- **What it does:** takes 577 A from a busbar on the transformer's core up to a bushing stem in the cover, and lets the two move.
- **Movement:** the cover is set up to 5 mm higher or lower at assembly, and it bows a little as the tank's pressure changes. The porcelain bushing must not be strained.
- **Upper end:** clamped under a 42 mm collar on an M20 stem. The collar's underside and the stem's axis are the datum.
- **Lower end:** an M12 bolt 102 mm below the datum presses a 40 mm wide link against its front face, 40 mm in front of the stem's axis.
- **Cleats:** two battens grip the same end from 127 to 167 mm below the datum.
- **Room:** the tank's rim is 78 mm in front of the axis, and the part must pass it when the cover is lifted.
- **Fault:** 14.4 kA for 2 s.
- **Medium:** mineral oil, up to 90 °C.
- **Needed:** three a transformer, 900 a year.

A solid bar of 40 x 6 mm would carry the current at 577 / 240 = 2.4 A/mm², but it would push the cover's movement into the porcelain. I split the same section into sixty foils of 0.1 mm. Loose foils bend with 60 x 0.1³ / 6³ = 1/3,600 of the bar's stiffness.

The pack is laid over a former, and only its two ends are press-welded solid. There, bolts and cleats need a firm block, and the current has to reach every foil. The ends are punched with holes of 21 and 13.5 mm, and tinned.

Between them the pack runs forward, turns down and slants back to the link's plane. This bow gives it free length to flex over a short height. Its front is 63 mm from the stem's axis, which leaves 15 mm to the rim.

The lower end runs on to 167 mm below the datum, through the cleats' full height. They steady the solid end when short-circuit forces push on the link.

The model, in FreeCAD:

```python
"""Flexible. Its solid lower end reaches past the link's bolt into the cleats."""

import math

import FreeCAD as App
import Part
from FreeCAD import Vector

CLEAR = {4: 4.5, 5: 5.5, 8: 9, 10: 11, 12: 13.5, 16: 17.5, 20: 21}
BASE_H = 80
PAN_T = 5  # bears the relief pressure and the oil's head
FLOOR_Z = BASE_H + PAN_T
RIM_TOP = 993
STOP_BAR = 6  # keeps the gasket from being drawn in under vacuum
BUFFER_GAP = 6  # core and coils squeeze a rubber ring on each pin to this, so that the cover alone lands on steel
COVER_T = 6
COVER_UNDER = RIM_TOP + STOP_BAR
TOP = COVER_UNDER + COVER_T
LV_Y = -172
CUSHION_T = 2
INNER_H = 30
LV_STEM = (20, -94, 176)  # thread, lower end, upper end
COLLAR_H = 12
COLLAR_KEY = 5  # two flats on the collar key the stem to the porcelain
INNER_END = -COVER_T - CUSHION_T - INNER_H
TAB_TOP = TOP + INNER_END + COLLAR_KEY - COLLAR_H
WINDOW_H = 470
PACKETS = [(140, 100), (130, 128), (115, 154), (95, 176), (70, 192), (40, 206)]  # sheet width, stack over both packets
CORE_W = PACKETS[0][0]
FOOT_T = 12
FOOT_Z = FLOOR_Z + BUFFER_GAP
FOOT_TOP = FOOT_Z + FOOT_T
FOOT_PAD_T = 4
CORE_Z = FOOT_TOP + FOOT_PAD_T
MID_Z = CORE_Z + CORE_W + WINDOW_H / 2
BAR_W = 40
BAR_T = 6
BAR_R = 8
PHASE_RISER = (-140, MID_Z + 236, -209, MID_Z + 396)  # the bar that brings the current up to the link: y in the coil, height of the step, y outside, top
LINK_Z = PHASE_RISER[3] - BAR_W / 2
FLEX_BOW = (-232, 915)  # y of the bow, and the height at which it turns back
CLEAT_H = 40
CLEAT_Y = -PHASE_RISER[2]
CLEAT_Z = MID_Z + 331


def outline(points):
    """A closed outline in y and z; a third number rounds that corner."""
    corners = [Vector(0, p[0], p[1]) for p in points]
    spans = []  # where the outline enters each corner, the middle of its rounding, and where it leaves
    for i, corner in enumerate(corners):
        if len(points[i]) < 3:
            spans.append((corner, None, corner))
            continue
        radius = points[i][2]
        back = (corners[i - 1] - corner).normalize()
        ahead = (corners[(i + 1) % len(corners)] - corner).normalize()
        half = back.getAngle(ahead) / 2
        reach = radius / math.tan(half)
        middle = corner + (back + ahead).normalize() * (radius / math.sin(half) - radius)
        spans.append((corner + back * reach, middle, corner + ahead * reach))
    edges = []
    for (start, middle, stop), following in zip(spans, spans[1:] + spans[:1]):
        if middle is not None:
            edges.append(Part.Arc(start, middle, stop).toShape())
        edges.append(Part.LineSegment(stop, following[0]).toShape())
    return Part.Face(Part.Wire(edges))


def bent_section(middle, thickness, radius):
    """The section of a strip that is bent along a middle line, with one inside radius."""
    points = [Vector(0, *p) for p in middle]
    ways = [(b - a).normalize() for a, b in zip(points, points[1:])]
    sides = {1: [], -1: []}
    for point, before, after in zip(points, ways[:1] + ways, ways + ways[-1:]):
        mitre = Vector(1, 0, 0).cross(before + after) * (thickness / 2 / (1 + before.dot(after)))
        turn = before.cross(after).x
        for side, corners in sides.items():
            corner = point + mitre * side
            rounding = [radius if turn * side > 0 else radius + thickness] if abs(turn) > 1e-6 else []
            corners.append((corner.y, corner.z, *rounding))
    return outline(sides[-1] + sides[1][::-1])


def flexible_line(bow, y, end):
    """The pack's middle in y and z, from the tab under a stem's collar, at the origin, round the bow and down."""
    (bow_y, turn_z), tab_z = bow, TAB_TOP - BAR_T / 2
    corners = [(LV_Y + BAR_W / 2, tab_z), (bow_y, tab_z), (bow_y, turn_z), (y, turn_z - (y - bow_y)), (y, end)]
    return [(u - LV_Y, v - TAB_TOP) for u, v in corners]


d = LV_STEM[0]
bow = FLEX_BOW
y = -CLEAT_Y
bolt_z = LINK_Z
end = CLEAT_Z - CLEAT_H / 2

section = bent_section(flexible_line(bow, y, end), BAR_T, BAR_R)
piece = section.translated(Vector(-BAR_W / 2, 0, 0)).extrude(Vector(BAR_W, 0, 0))
stem_hole = Part.makeCylinder(CLEAR[d] / 2, 2 * BAR_T, Vector(0, 0, -1.5 * BAR_T))
bolt_hole = Part.makeCylinder(
    CLEAR[12] / 2, 2 * BAR_T, Vector(0, y - LV_Y - BAR_T, bolt_z - TAB_TOP), Vector(0, 1, 0)
)

result = piece.cut(stem_hole).cut(bolt_hole)
Part.show(result)
```
